The microphone of a small talking robot shares its housing with a loudspeaker, so it should hear the room through its own port and as little as possible of the air and shaking inside.

Design the piece that holds it. The capsule is 4.0 mm across and 1.5 mm long, with the sound inlet in the middle of its front and two soldered wires at its back. The housing offers a round blind socket, 5.7 mm across and 3 mm deep, measured from its floor. A 1.2 mm port goes out through the middle of that floor. The capsule's front should sit 1 mm from the floor.

Assembly is by thumb, without glue. There is no load beyond the fit itself. Indoor use; 30,000 a year.

Silicone is soft enough to seal by squeeze alone, so the boot is a simple turned shape, compression moulded.

It does little against the housing's shaking, though. The capsule weighs only about 0.05 g, and the silicone round it, with a shear modulus of about 0.8 MPa, has a stiffness along the axis of at least 2π x 0.8 x 1.5 / ln(5.7 / 4.0) = 21 N/mm. That puts the resonance at 3.3 kHz or higher, and the boot isolates only above 1.4 times that, about 4.6 kHz. Most of the speech band passes through, so the loudspeaker's shaking has to be held down at its own mounting.

Outside it is 6 mm across in a 5.7 mm socket, and inside 3.7 mm round a 4.0 mm capsule. Both fits are squeezed by 0.15 mm a side, which holds the parts without glue and closes the two paths by which inside air could reach the inlet.

The nose is 1 mm thick and lies on the socket's floor. Its 1.6 mm hole narrows to about 1.3 mm when the socket squeezes the nose. That still clears the 1.2 mm port, by about 0.05 mm a side, and a boot pressed in slightly further off centre covers only a sliver of it. At 3 mm long the boot fills the socket and leaves a 2 mm pocket, deeper than the capsule. A 0.3 mm chamfer at the nose starts it into the socket. The mould parts at the open end, which keeps flash off the sealing face.

The model, in build123d:

```python
"""Microphone boot. z = 0 is the nose, which lies on the socket's floor; the open end is at z = -3."""

from build123d import *

LEAD_IN = 0.3
MIC_D = 4
BOOT_D, BOOT_L, BOOT_NOSE, BOOT_HOLE_D, BOOT_GRIP = 6, 3, 1, 1.6, 0.3


def turned(*profile):
    """A solid of revolution about z, from (radius, z) corners."""
    with BuildPart() as solid:
        with BuildSketch(Plane.XZ):
            Polygon(*profile, align=None)
        revolve(axis=Axis.Z)
    return solid.part


bore = (MIC_D - BOOT_GRIP) / 2

result = turned((BOOT_HOLE_D / 2, 0), (BOOT_HOLE_D / 2, -BOOT_NOSE), (bore, -BOOT_NOSE), (bore, -BOOT_L), (BOOT_D / 2, -BOOT_L), (BOOT_D / 2, -LEAD_IN), (BOOT_D / 2 - LEAD_IN, 0))
```
